School robots of 0.8 kg run on two of these tyres, indoors on smooth floors that mustn't be marked, and a teacher changes them by hand. The wheel's rim is 50.6 mm across, 11 mm wide and 45 mm in the bore, with eight flutes of 3 mm radius scooped 1.2 mm deep across it. The wheel turns in a 65 mm arch, and its axle must stay at least 25 mm above the floor. It transmits 0.075 N m at most, spins at up to 2,600 rpm unloaded, and takes 150 N from a kerb. Make 5,000 a year.

Grip without black marks points to grey silicone, pressed in a shut mould round a ring that forms the channel. It is soft enough to strip off that ring, and to stretch 11% when its 45.5 mm opening passes over the rim.

The bed is 49.5 mm across, so the fitted tyre is stretched by 2%. That grip fades at top speed, where spin alone asks for about 1,150 × 7.2² = 0.06 MPa of hoop stress. Eight lugs therefore fill the rim's flutes and carry the torque, and a 2.5 mm lip on each side keeps the tyre from walking off.

Once fitted, it is to measure 57 mm over the tread, which puts the axle at 28.5 mm and leaves 4 mm all round in the arch. It is 16 mm wide with 2.5 mm shoulders. The tread has 32 crescents, each with a stud in its hollow, 0.3 mm high, and a fine rib along each side.

The stretch over the rim adds 1 mm to the outside, so the tyre is moulded at 56 mm over the tread, round its 49.5 mm bed. Moulded at 57 mm, it would measure 58 mm on the rim and leave only 3.5 mm in the arch.

The part in CadQuery (millimetres):

```python
"""Tyre."""

import math
import cadquery as cq

TYRE_D = 56  # over the tread blocks, as moulded; it grows to 57 on the rim
TYRE_W = 16
TYRE_OPENING_D, TYRE_SHOULDER, TYRE_EDGE = 45.5, 2.5, 0.5
TYRE_STRETCH = 1.1  # its bed is this much (2%) smaller than the rim
TREAD_COUNT, TREAD_H, TREAD_PHASE = 32, 0.3, 12
CRESCENT_R, CRESCENT_W = 4.6, 2  # each repeat is a crescent, cut across twice at each end
CRESCENT_SPANS = ((-61, -51), (-45, -35), (-29, 29), (35, 45), (51, 61))
SEAM_SPAN, SEAM_R = 10.5, 0.2  # fine rib along each side of the tread
STUD_D, STUD_BACK = 2.2, 2.8  # round stud in the hollow of each crescent
RIM_D = 50.6
RIM_W = 11
FLUTE_TURN, FLUTE_R, FLUTE_DEPTH = 12, 3, 1.2  # flutes in the rim key the tyre, whose grip fades at top speed
DRAFT = 1
WINDOW_COUNT = 8


def row(count, pitch):
    return [(k - (count - 1) / 2) * pitch for k in range(count)]


def tread_repeat():
    """One crescent and its stud, standing on the crown at +x."""
    crown = TYRE_D / 2 - TREAD_H
    inner, outer = CRESCENT_R - CRESCENT_W / 2, CRESCENT_R + CRESCENT_W / 2

    def at(r, angle):
        a = math.radians(angle)
        return (r * math.cos(a) - CRESCENT_R, r * math.sin(a))

    blocks = cq.Workplane("YZ", origin=(crown - 1, 0, 0))
    for start, end in CRESCENT_SPANS:
        middle = (start + end) / 2
        blocks = (
            blocks.moveTo(*at(inner, start))
            .lineTo(*at(outer, start))
            .threePointArc(at(outer, middle), at(outer, end))
            .lineTo(*at(inner, end))
            .threePointArc(at(inner, middle), at(inner, start))
            .close()
        )
    return blocks.moveTo(-STUD_BACK, 0).circle(STUD_D / 2).extrude(2)


def flutes(d=RIM_D):
    """What is scooped from the rim and filled by the tyre's lugs, drafted both ways from the middle plane."""
    cone = cq.Solid.makeCone(FLUTE_R, FLUTE_R + math.tan(math.radians(DRAFT)) * RIM_W / 2, RIM_W / 2)
    scoop = (
        cq.Workplane(obj=cone)
        .mirror("XY", union=True)
        .translate((d / 2 - FLUTE_DEPTH + FLUTE_R, 0, 0))
        .intersect(cq.Workplane("XY").circle(d / 2 + FLUTE_DEPTH).extrude(TYRE_W / 2, both=True))
        .val()
    )
    return (
        cq.Workplane("XY")
        .polarArray(0, FLUTE_TURN, 360, WINDOW_COUNT)
        .eachpoint(lambda loc: scoop.moved(loc))
    )


crown, opening, bed = TYRE_D / 2 - TREAD_H, TYRE_OPENING_D / 2, (RIM_D - TYRE_STRETCH) / 2
repeat, lugs = tread_repeat().val(), flutes(2 * bed)

section = (
    cq.Workplane("XZ")
    .moveTo(opening + TYRE_EDGE, -TYRE_W / 2)
    .lineTo(crown - TYRE_SHOULDER, -TYRE_W / 2)
    .tangentArcPoint((TYRE_SHOULDER, TYRE_SHOULDER))
    .lineTo(crown, TYRE_W / 2 - TYRE_SHOULDER)
    .tangentArcPoint((-TYRE_SHOULDER, TYRE_SHOULDER))
    .lineTo(opening + TYRE_EDGE, TYRE_W / 2)
    .tangentArcPoint((-TYRE_EDGE, -TYRE_EDGE))
    .lineTo(opening, RIM_W / 2)  # channel for the rim
    .lineTo(bed - TYRE_EDGE, RIM_W / 2)
    .tangentArcPoint((TYRE_EDGE, -TYRE_EDGE))
    .lineTo(bed, TYRE_EDGE - RIM_W / 2)
    .tangentArcPoint((-TYRE_EDGE, -TYRE_EDGE))
    .lineTo(opening, -RIM_W / 2)
    .lineTo(opening, TYRE_EDGE - TYRE_W / 2)
    .tangentArcPoint((TYRE_EDGE, -TYRE_EDGE))
    .close()
)

seams = (
    cq.Workplane("XZ")
    .pushPoints([(crown - SEAM_R / 4, z) for z in row(2, SEAM_SPAN)])
    .circle(SEAM_R)
    .revolve(360, (0, 0, 0), (0, 1, 0))
)

tread = (
    cq.Workplane("XY")
    .polarArray(0, TREAD_PHASE, 360, TREAD_COUNT)
    .eachpoint(lambda loc: repeat.moved(loc))
)

tyre = (
    section.revolve(360, (0, 0, 0), (0, 1, 0))
    .union(seams)
    .union(lugs)
    .union(tread)
    .intersect(cq.Workplane("XY").circle(TYRE_D / 2).extrude(TYRE_W, both=True))  # the blocks' tops follow the tread
)

result = tyre
```
